Small tubes have to be connected to the exhaust ducts of a wet-process machine: two sense the duct's suction, and two blow off nitrogen from chemical canisters. The ducts are horizontal polypropylene pipes, 63 mm outside with a 3 mm wall, each with a 16 mm hole drilled in its crown wherever a boss is to stand. Each boss must take, from above, a tube fitting with an M16 × 1.5 thread 12.7 mm long, a 6.35 mm bore and a face seal under a hexagon 20 mm across flats. The joint to the duct has to be airtight, and condensate must be able to run back down. Inside are damp air and chemical vapour at slight suction; the load is the tightening of the fitting. With four on each machine, we need 80 a year.

A 3 mm pipe wall holds only two turns of an M16 × 1.5 thread, so the thread needs a body of its own. I turn it from PP rod, which can be hot-gas welded to the PP duct.

A 15.8 mm spigot drops into the 16 mm hole and centres the boss. It is about 3 mm long and ends level with the inside of the duct's crown, out of the air stream. Above it the body widens at 45° to 26 mm. That cone and the pipe form a groove all round, which the weld fills.

The thread is 17 mm deep, 4.3 more than the fitting needs, so the tap has room to run out. There is 5 mm of PP round it. The flat top is 25 mm across inside its chamfer and carries the whole hexagon and its seal.

Below the thread an 8 mm passage leads straight down. It is wider than the fitting's bore, so it doesn't throttle the nitrogen, and condensate drains through it.

CAD program (FreeCAD, mm):

```python
"""Duct boss. Its spigot stands in the crown of a duct, and the weld fills the groove under its cone."""

import FreeCAD as App
import Part
from FreeCAD import Vector

DUCT_WALL = 3
DUCT_BOSS, BOSS_HOLE, BOSS_PASSAGE, BOSS_THREAD = (26, 28), 16, 8, 17
PORT = (16, 1.5)


def turned(*points):
    """A half section (radius, height) turned about z."""
    outline = [Vector(radius, 0, height) for radius, height in points]
    face = Part.Face(Part.makePolygon(outline + outline[:1]))
    return face.revolve(Vector(0, 0, 0), Vector(0, 0, 1), 360)


spigot, passage, outside, top, port = BOSS_HOLE / 2, BOSS_PASSAGE / 2, DUCT_BOSS[0] / 2, DUCT_BOSS[1], PORT[0] / 2
by = 0.5

result = turned((passage, -DUCT_WALL), (spigot - 0.1, -DUCT_WALL), (spigot - 0.1, -0.1), (outside, outside - spigot),
                (outside, top - by), (outside - by, top), (port, top),
                (port, top - BOSS_THREAD), (passage, top - BOSS_THREAD))
Part.show(result)
```
